- Job: closes a small cord drum on a glove, keeps the cord in its groove and lets it out toward the finger. The direction is set by hand at assembly.
- Heights are in mm from the potentiometer's shoulder, about the shaft's axis.
- Sits on a fixed cup: rim 30.6 across from 5.3 to its flat top at 6.7. Below that a cone narrows to 17.2 at 0.6. The rim has 24 notches, 0.2 deep.
- Spool turning inside: 28.4 across from 7.3 to 14.0, then 45° in to a face 25.4 across at 15.5.
- Cord: braided, 0.7 thick, pull up to 1.9 N, from a groove between 9 and 12.8. It must slide out with little friction, also at a slant: the index finger's cord turns off 88° from its hole's axis, back along the drum.
- Outside, a fixed cradle 33.8 across.
- Must stay on at 20 N, yet come off for service without damage.
- 100 a year, indoors, up to 35 °C.

A ring that snaps on needs no screws and can still be turned. I print it in PLA, face down with five perimeters, so that the wall flexes along its layers.

- **Snap:** two opposite barbs, each over 24° of arc, reach 0.3 mm behind the rim. The bore has 0.1 mm of play and is relieved by a further 0.2 mm midway between the barbs, where the ring moves inward as it springs oval. I estimate 45 N to pull it off, to be tested.
- **Aim:** a small rib at each barb drops into the rim's notches, which gives 15° steps.
- **Cord's exit:** two holes, 90° apart, with a 3 mm throat. Inside, it opens in an arc to 4 mm, which eases a slant of up to 60°. The same arc outside would end 28° short of the index finger's cord, which turns off at 88° and would rub on the edge; where a cord turns off round the drum, it would ease only 50°. So the outer edge has a full round of 0.7 mm that runs out smoothly into the outside, which makes the mouth 4.4 mm along the drum.
- **Clearance:** 0.5 mm round the spool and its face, and 0.4 mm along the slope between them. The outside is 33 mm, which leaves 0.4 mm in the cradle.
- **Removal:** a 3 mm notch at the back edge takes a screwdriver.

CAD program (FreeCAD, mm):

```python
"""Cover. The first hole looks along +y."""

import math
import FreeCAD as App
import Part
from FreeCAD import Vector

LEAD_IN = 0.4
END_GAP = 0.6
SHAFT_LENGTH = 15
CUP_FOOT_D = 17.2
CUP_FOOT_H = 0.6
CUP_RIM_D = 30.6
CUP_RIM_Z = 5.3
CUP_RIM_TOP = 6.7
DETENT_R = 0.6
DETENT_DEPTH = 0.2
SEAT_T = 0.5
SPOOL_FACE_D, SPOOL_FACE_Z = 25.4, SHAFT_LENGTH + SEAT_T
SPOOL_FLANGE_D = 28.4
FLANGE_GAP = 0.5
COVER_D, COVER_BACK_Z, COVER_FACE_Z, COVER_CHAMFER, WINDOW_D = 33, 4.2, SPOOL_FACE_Z + END_GAP, 1.5, 26.4
COVER_BORE = SPOOL_FLANGE_D + 2 * FLANGE_GAP
COVER_PLAY, OVAL_ROOM, BARB, BARB_ARC, BARB_ANGLES = 0.1, 0.3, 0.3, 24, (45, 225)
PRY_W, PRY_ANGLE = 3, BARB_ANGLES[1] + BARB_ARC  # a notch for a screwdriver's blade
EXIT_D = 3
EXIT_Z = 9.8
EXITS = (0, 90)
EXIT_EASE = 1
EXIT_ROUND = 0.7  # full round of the outer edge, where the index finger's cord turns off by 88 degrees
EASE_ARC = 60
ORIGIN, X, Z = Vector(0, 0, 0), Vector(1, 0, 0), Vector(0, 0, 1)


def polar(radius, degrees):
    return radius * math.cos(math.radians(degrees)), radius * math.sin(math.radians(degrees))


def turned(points, start=0, arc=360):
    """A profile of (radius, z) points, revolved about z from the start angle."""
    corners = [Vector(r, 0, z) for r, z in points]
    face = Part.Face(Part.makePolygon(corners + corners[:1]))
    return face.revolve(ORIGIN, Z, arc).rotated(ORIGIN, Z, start)


def eased_bore(diameter, length, radius):
    """A cord's way along z, about its middle, that opens out in an arc at each mouth."""
    centre = Vector(0, diameter / 2 + radius, length / 2 - radius * math.sin(math.radians(EASE_ARC)))
    throat = centre - Vector(0, radius, 0)
    bend = centre + Vector(0, *polar(radius, 180 - EASE_ARC / 2))
    mouth = centre + Vector(0, *polar(radius, 180 - EASE_ARC))
    beyond = mouth + Vector(0, *polar(LEAD_IN, 90 - EASE_ARC))
    end = Vector(0, 0, beyond.z)
    half = [
        Part.Arc(throat, bend, mouth).toShape(),
        Part.makeLine(mouth, beyond),
        Part.makeLine(beyond, end),
    ]
    profile = Part.Wire([
        Part.makeLine(Vector(0, throat.y, -throat.z), throat),
        *half,
        Part.makeLine(end, Vector(0, 0, -end.z)),
        *(edge.mirror(ORIGIN, Z) for edge in reversed(half)),
    ])
    return Part.Face(profile).revolve(ORIGIN, Z, 360)


outer, window, rim = COVER_D / 2, WINDOW_D / 2, CUP_RIM_D / 2
seat, bore = rim + COVER_PLAY, COVER_BORE / 2
reach = 3 * (outer - bore)  # the cord's way runs on past the outside, so that only its inner arc lies in the wall
cord_way = eased_bore(EXIT_D, reach, EXIT_EASE)
lip = SPOOL_FACE_Z + END_GAP - (WINDOW_D - SPOOL_FACE_D) / 2
slope = (CUP_RIM_Z - CUP_FOOT_H) / (rim - CUP_FOOT_D / 2)

# the seam of the outside lies at the notch
cover = turned([
    (0, COVER_BACK_Z), (outer - LEAD_IN, COVER_BACK_Z), (outer, COVER_BACK_Z + LEAD_IN),
    (outer, COVER_FACE_Z - COVER_CHAMFER), (outer - COVER_CHAMFER, COVER_FACE_Z), (0, COVER_FACE_Z),
], PRY_ANGLE)
hollow = turned([
    (0, COVER_FACE_Z), (window, COVER_FACE_Z),
    (window, lip), (bore, lip - bore + window),  # the lip over the spool
    (bore, CUP_RIM_TOP), (seat, CUP_RIM_TOP),  # the flat shoulder on the cup's rim
    (seat, COVER_BACK_Z), (0, COVER_BACK_Z),
])
cover = cover.cut(hollow)

# room to spring oval
ellipse = Part.Ellipse(ORIGIN, rim + OVAL_ROOM, rim)
oval = Part.Wire([
    ellipse.toShape(math.pi / 2, 3 * math.pi / 2),
    ellipse.toShape(3 * math.pi / 2, 5 * math.pi / 2),
])
room = Part.Face(oval).extrude(Vector(0, 0, CUP_RIM_TOP - COVER_BACK_Z))
room = room.rotated(ORIGIN, Z, BARB_ANGLES[0] + 90).translated(Vector(0, 0, COVER_BACK_Z))
cover = cover.cut(room)

for angle in BARB_ANGLES:  # barbs behind the cup's rim, each with a detent rib
    root, tip, behind = seat + COVER_PLAY, rim - BARB, CUP_RIM_Z - COVER_PLAY
    barb = turned([
        (root, COVER_BACK_Z), (tip + LEAD_IN, COVER_BACK_Z),
        (tip, behind - slope * BARB), (root, behind + slope * (root - rim)),
    ], angle - BARB_ARC / 2, BARB_ARC)
    rib = Part.makeCylinder(
        DETENT_R - 0.02, CUP_RIM_TOP - COVER_BACK_Z - LEAD_IN,
        Vector(rim + DETENT_R - DETENT_DEPTH, 0, COVER_BACK_Z + LEAD_IN),
    ).rotated(ORIGIN, Z, angle)
    cover = cover.fuse(barb).fuse(rib)
cover = cover.removeSplitter()

notch = Part.makeBox(outer - bore, PRY_W, CUP_RIM_Z - COVER_BACK_Z, Vector(rim, -PRY_W / 2, COVER_BACK_Z))
cover = cover.cut(notch.rotated(ORIGIN, Z, PRY_ANGLE))

cord_way = cord_way.rotated(ORIGIN, X, -90).translated(Vector(0, bore + reach / 2, EXIT_Z))
for angle in EXITS:
    cover = cover.cut(cord_way.rotated(ORIGIN, Z, angle))

# the holes' edges on the outside
exits = [
    edge for edge in cover.Edges
    if all(abs(math.hypot(v.X, v.Y) - outer) < 1e-3 and abs(v.Z - EXIT_Z) < EXIT_D for v in edge.Vertexes)
]
result = cover.makeFillet(EXIT_ROUND, exits)
Part.show(result)
```
